A satellite receiver stands on a thin mast above one boom of a drone, away from the motor currents. Design the foot that holds the mast.

The boom is a level 25 mm tube in a collar. The collar's flat top lies 15 mm above the tube's axis and its underside 15 mm below. Two M3 x 40 screws go through it from above, 16 mm to each side of the axis, into lock nuts 4 mm high.

The mast is an aluminium rod, 4 mm in diameter and 160 mm long, upright over the tube's axis and glued in. The 30 g receiver's middle is 163 mm above the collar's top. Allow 3 g sideways, about 0.9 N. It sits outdoors in dry weather. Only 40 are needed in a year.

Forty small feet don't pay for a mould, and milling a slim boss on a flange wastes time. Sintered PA12 gives the shape directly.

The flange is 40 x 10 mm and 5 mm thick. With the 30 mm collar that makes 35 mm, so a 40 mm screw leaves 5 mm for the 4 mm nut.

A boss tapers from 10 to 8 mm over the foot's 20 mm height and takes the mast 14 mm deep. The hole is 4.3 mm, which leaves room for glue round the rod, and its mouth is countersunk so that the rod finds its way in. At the bottom of the hole, 0.9 N x 157 mm gives 0.14 N m. The ring of nylon there has a section modulus of about 78 mm³, so it sees 1.8 MPa.

CAD program (build123d, mm):

```python
"""Mast foot. z = 0 is the collar's top, 15 mm above the boom's axis; the boom runs along x."""

import math
from build123d import *

M3_HOLE = 3.4
CLAMP_PITCH = 32
CLAMP_REACH = 20  # half the flange's length
ONE_CLAMP = [(0, 0, 0)]  # the collar's x and y, and the angle of its tube
MAST_D = 4
FOOT_T = 5
FOOT_H = 20
MAST_SEAT = 14
LOW = (Align.CENTER, Align.CENTER, Align.MIN)


def polar(r, angle, aside=0):
    c, s = math.cos(math.radians(angle)), math.sin(math.radians(angle))
    return (r * c - aside * s, r * s + aside * c)


def clamp_holes(clamps):
    return [(x + dx, y + dy) for x, y, a in clamps for dx, dy in (polar(0, a, CLAMP_PITCH / 2), polar(0, a, -CLAMP_PITCH / 2))]


with BuildPart() as foot:
    with BuildSketch():
        SlotOverall(2 * CLAMP_REACH, 10, rotation=90)
    extrude(amount=FOOT_T)
    Cone(5, 4, FOOT_H, align=LOW)
    with Locations((0, 0, FOOT_H)):
        CounterSinkHole(MAST_D / 2 + 0.15, MAST_D / 2 + 0.5, MAST_SEAT, 90)
    with Locations(*[(x, y, FOOT_T) for x, y in clamp_holes(ONE_CLAMP)]):
        Hole(M3_HOLE / 2)

result = foot.part
```
